Insulate the rear half of a fan motor's core and carry its circuit board. Zero is the core's rear face, on the axis.

- Core: 6 mm high; four teeth 4 mm wide at 0, 90, 180 and 270°; slots from 7.8 to 13.7 mm radius with 1.8 mm mouths. Dimples 1.2 mm across stand 0.25 mm proud at 7.8 mm radius, at 90, 180 and 270°. Another piece insulates the front half.
- Coils: 0.16 mm wire, from 8.5 to 11.8 mm radius, 2.6 mm thick, up to 75 °C.
- Board: 1 mm thick, underside at 5.2, bore 13.2 mm. It is soldered to three pins, 1 mm across and 5.5 mm long, with a 1.2 mm knurl on the foot, at 9.4 mm radius and 45, 225 and 315°. The winding's ends wrap round two of them below the board.
- A 12.6 mm tube passes through the middle; the rotor turns at 16 mm radius.

200,000 a year, 12 V.

One moulding in PA6 does all three jobs: it insulates, guides the wire and holds the board. It parts at the face that lies on the core.

A 0.7 mm plate covers the core's end. From it, liners with 0.6 mm walls go 2.9 mm down the slots, just short of half way. Four guards outside the coils rise to 3.5 mm, 0.2 mm above the wire, and keep it off the rotor. Inside the coils a collar rises to 5.2 mm, and the board rests on it.

Three posts grow out of the collar. Their 0.97 mm holes take the 1 mm pins 2.5 mm deep, which leaves each pin 0.8 mm through the board. The 1.2 mm knurl on the foot cuts into the post and holds the pin; a plain pin's 0.03 mm press could be lost in the moulding's tolerance. The posts stop at 4 mm, so there is 1.2 mm under the board for the wire's wraps.

Three shallow pockets clear the core's dimples. Because the fourth tooth has none, the piece seats in one position only, and the pins always meet their coils.

CAD program (FreeCAD, mm):

```python
"""Rear insulator. Its collar carries the board, three posts on the collar carry the pins, and three pockets take the core's dimples"""

import FreeCAD as App
import Part
from FreeCAD import Vector
from math import cos, radians, sin, tan

DRAFT = 1
LEAST_DRAFT = 0.6
SLIP = 0.1

ORIGIN, Z = Vector(0, 0, 0), Vector(0, 0, 1)


def polar(r, angle):
    return r * cos(radians(angle)), r * sin(radians(angle))


TEETH, SHEETS, SHEET_T, STACK_Z = 4, 12, 0.5, 9
STATOR_R = 15.5
SHOE_R = 13.7
RING_R = 7.8
TOOTH_W = 4
SLOT_MOUTH = 1.8
DIMPLE_D = 1.2
DIMPLE_H = 0.25
DIMPLE_R = 7.8
LINER, PLATE_R, COLLAR_R, GUARD_T, GUARD_H, GUARD_W = 0.7, 14.5, 8.3, 0.8, 3.5, 10
PIN_D = 1
PIN_PRESS = 0.03
PIN_GRIP = 2.5
PIN_R = 9.4
POST_D = 2.8
POST_H = 4
BOARD_BORE = 13.2
BOARD_Z = 20.2
STACK = SHEETS * SHEET_T
STACK_TOP = STACK_Z + STACK
DIMPLES = [polar(DIMPLE_R, a) for a in (90, 180, 270)]  # three, so that the rear insulator fits one way only
PIN_ANGLES = (45, 315, 225)  # start and end of the winding, and an anchor
PINS = [polar(PIN_R, a) for a in PIN_ANGLES]


def tube(r_in, r_out, z, height, lean=0):
    """A ring about z, each wall leaning into the material by lean at the top."""
    base = Vector(0, 0, z)
    if lean == 0:
        return Part.makeCylinder(r_out, height, base).cut(Part.makeCylinder(r_in, height, base))
    outer = Part.makeCone(r_out, r_out - lean, height, base)
    return outer.cut(Part.makeCone(r_in, r_in + lean, height, base))


def ridge(x_from, x_to, width, z, height, lean):
    """A bar along x, each side leaning in by lean at the top."""
    y, top = width / 2, z + height
    section = Part.makePolygon([
        Vector(x_from, -y, z),
        Vector(x_from, y, z),
        Vector(x_from, y - lean, top),
        Vector(x_from, lean - y, top),
        Vector(x_from, -y, z),
    ])
    return Part.Face(section).extrude(Vector(x_to - x_from, 0, 0))


def slots(lining):
    """The winding slots with their mouths, narrowed by a lining."""
    bottom = 0.1 - STACK / 2
    height = LINER - bottom
    width = TOOTH_W + 2 * lining
    ring = tube(RING_R + lining, SHOE_R - lining, bottom, height)
    ring = ring.cut(Part.makeBox(2 * STATOR_R, width, height, Vector(-STATOR_R, -width / 2, bottom)))
    ring = ring.cut(Part.makeBox(width, 2 * STATOR_R, height, Vector(-width / 2, -STATOR_R, bottom)))
    upright = [e for e in ring.Edges if abs(e.Vertexes[0].Z - e.Vertexes[-1].Z) > height / 2]
    mouth = Part.makeBox(6, SLOT_MOUTH, height, Vector(SHOE_R - 3, -SLOT_MOUTH / 2, bottom))
    mouths = [mouth.rotated(ORIGIN, Z, 45 + i * 360 / TEETH) for i in range(TEETH)]
    return ring.makeFillet(0.5, upright).fuse(mouths)


def insulator(collar):
    """Half a bobbin: a plate on the stack, liners down its slots, a collar and four guards for the coils"""
    # turned so that the seam of the rim falls in a slot mouth
    plate = tube(BOARD_BORE / 2, PLATE_R, 0, LINER).rotated(ORIGIN, Z, 45)
    half = plate.fuse(slots(SLIP)).cut(slots(LINER))
    r_in, r_out = SHOE_R - LINER, SHOE_R - LINER + GUARD_T
    height = GUARD_H - LINER
    lean = height * tan(radians(LEAST_DRAFT))
    # on the -x side, clear of the seam of the ring
    guard = tube(r_in, r_out, LINER, height, lean).common(
        ridge(-PLATE_R, 0, GUARD_W, LINER, height, lean)
    )
    guards = [guard.rotated(ORIGIN, Z, i * 360 / TEETH) for i in range(TEETH)]
    return half.fuse(guards + [tube(COLLAR_R - GUARD_T, COLLAR_R, LINER, collar - LINER, 0.05)])


def dimple_pockets():
    return [Part.makeCylinder(DIMPLE_D / 2 + 0.15, DIMPLE_H + 0.05, Vector(x, y, 0)) for x, y in DIMPLES]


rear, root = insulator(BOARD_Z - STACK_TOP), COLLAR_R - GUARD_T / 2
lean = POST_H * tan(radians(DRAFT))
nose = Part.makeCone(POST_D / 2, POST_D / 2 - lean, POST_H, ORIGIN, Z, 180)
nose = nose.rotated(ORIGIN, Z, -90).translated(Vector(PIN_R, 0, 0))
post = ridge(root, PIN_R, POST_D, 0, POST_H, lean).fuse(nose)
for angle in PIN_ANGLES:
    rear = rear.fuse(post.rotated(ORIGIN, Z, angle))
pin_holes = [
    Part.makeCylinder((PIN_D - PIN_PRESS) / 2, POST_H, Vector(x, y, POST_H - PIN_GRIP)) for x, y in PINS
]

result = rear.cut(pin_holes + dimple_pockets()).removeSplitter()
Part.show(result)
```
